A conductor must carry 5,150 A of direct current, day and night, from the end of an electrolyser's cell stack to the rectifier behind a wall. Distances are in mm from the stack's axis.

- At the stack it is bolted to a steel lug with four M12: rows at 780 and 820, two bolts in each, 60 apart in height.
- At the rectifier it is bolted in the same way to an aluminium collector, with rows at 2,940 and 2,980. Both joints lie at the same height.
- Lug and collector lie on opposite faces of the conductor; the collector's seat is set to suit its thickness.
- Both ends follow the standard bar end, 120 wide.
- On its way it passes an opening 220 high in the wall. Resin is cast round it, 15 thick, from 1,370 to 2,670, and plugs the opening.
- The hall reaches 45 °C.
- Yearly need: 20.

Both joints lie in one line and at one height, so a straight bar does the job: copper, 120 × 40, sawn to 2,240 and drilled. No bend or tooling is needed for 20 a year.

The width comes from the standard bar end. With 40 of thickness the bar carries 5,150 / 4,800 = 1.07 A/mm². Warm copper of that section has 4.3 µΩ per metre, so it makes 5,150² × 4.3 µΩ = 114 W/m, day and night. The bar is painted black to radiate more of this heat, all but the last 200 at each end, where paint would insulate the joints. Outside the resin it should reach about 70 °C in the hottest hall; within the resin it gets warmer, which is to be tested.

Each end has four holes of Ø13.5, 20 and 60 from the end and 60 apart. Their 1.5 of play over the M12 bolts takes up small errors between the stack and the rectifier.

The part in FreeCAD (millimetres):

```python
"""Negative busbar.

The origin is the middle of the face toward the collector, 1880 from the stack's axis.
x runs along the bar toward the rectifier, y upward, and z through the bar to the lug's face.
AXIS_Y and BAR_END_Y are measured from the edge of the plant's slab, BAR_START from the stack's axis.
"""

import FreeCAD as App
import Part
from FreeCAD import Vector

AXIS_Y = 6600
BAR_W = 120
BAR_T = 40
BAR_START = 760
BAR_END_Y = 9600
BAR_HOLE_D = 13.5
BAR_HOLES = [(along, across) for along in (20, 60) for across in (-30, 30)]

length = BAR_END_Y - AXIS_Y - BAR_START

bar = Part.makeBox(length, BAR_W, BAR_T, Vector(-length / 2, -BAR_W / 2, 0))
holes = [
    Part.makeCylinder(BAR_HOLE_D / 2, BAR_T, Vector(s * (length / 2 - along), across, 0))
    for s in (-1, 1)
    for along, across in BAR_HOLES
]

result = bar.cut(holes)
Part.show(result)
```
